To stop a syringe pump when the syringe is empty, the pusher carries this piece ahead of it to trip a microswitch inside the syringe holder. It slides in a 5 mm bore through the 20 mm thick pusher, where an M3 set screw from the side, at mid-thickness, locks it, and on its way it passes 6.5 mm holes. Taking the holder's right face as datum, the switch trips when the tip is about 7 mm inside, and the user must be able to set the pusher's left face to halt anywhere from 20 to 34 mm outside, but not to pull the piece far beyond that range or out of the pusher; should the switch fail, the tip meets a hard ledge with up to 200 N. Expect oil, drips of reagent and 70% ethanol, and an output of 500 a year.

With the switch 7 mm inside the holder, the tip has to stand 27 to 41 mm ahead of the pusher. A plain round rod 54 mm long does this, and at the longest setting 13 mm of it is still guided in the bore.

The set screw bears on a flat that runs from 35 to 52.5 mm behind the tip. Its 17.5 mm length is the 3 mm screw plus 14.5 mm of setting. At either end the screw meets the full round, so with the screw only slackened the rod can neither leave its range nor drop out. The flat is about 1 mm deep, which also keeps the screw's marks below the sliding surface.

The rod is 303 stainless, which stands the ethanol without a coating that would wear in the bore. Its ends are turned with 0.3 mm chamfers, it is ground to 4.95 mm for 0.05 mm of play, and the flat is milled last.

The part in CadQuery (millimetres):

```python
"""Stop rod, drawn upright: the tip that trips the switch is at z = 0, and z runs back from it towards the pusher."""

import cadquery as cq

STOP_D = 4.95
STOP_L, STOP_END, STOP_REACH = 54, 0.3, 34
STOP_SET, STOP_FLAT = (-7.5, 7), 1.5  # a flat keeps the rod to these settings, which stop the pusher 20 to 34 from the syringe holder's right face
PUSHER_T = 20


def rod(d, length, ends):
    return cq.Workplane("XY").circle(d / 2).extrude(length).faces("|Z").edges().chamfer(ends)


STOP_FLAT_ENDS = [STOP_REACH + PUSHER_T / 2 + setting + more for setting, more in zip(STOP_SET, (-1.5, 1.5))]

bar = rod(STOP_D, STOP_L, STOP_END)
flat = (
    cq.Workplane("XY", origin=(0, -STOP_FLAT, STOP_FLAT_ENDS[0]))
    .rect(STOP_D, 2 * STOP_D)
    .extrude(STOP_FLAT_ENDS[1] - STOP_FLAT_ENDS[0])
    .translate((0, -STOP_D, 0))
)

result = bar.cut(flat)
```
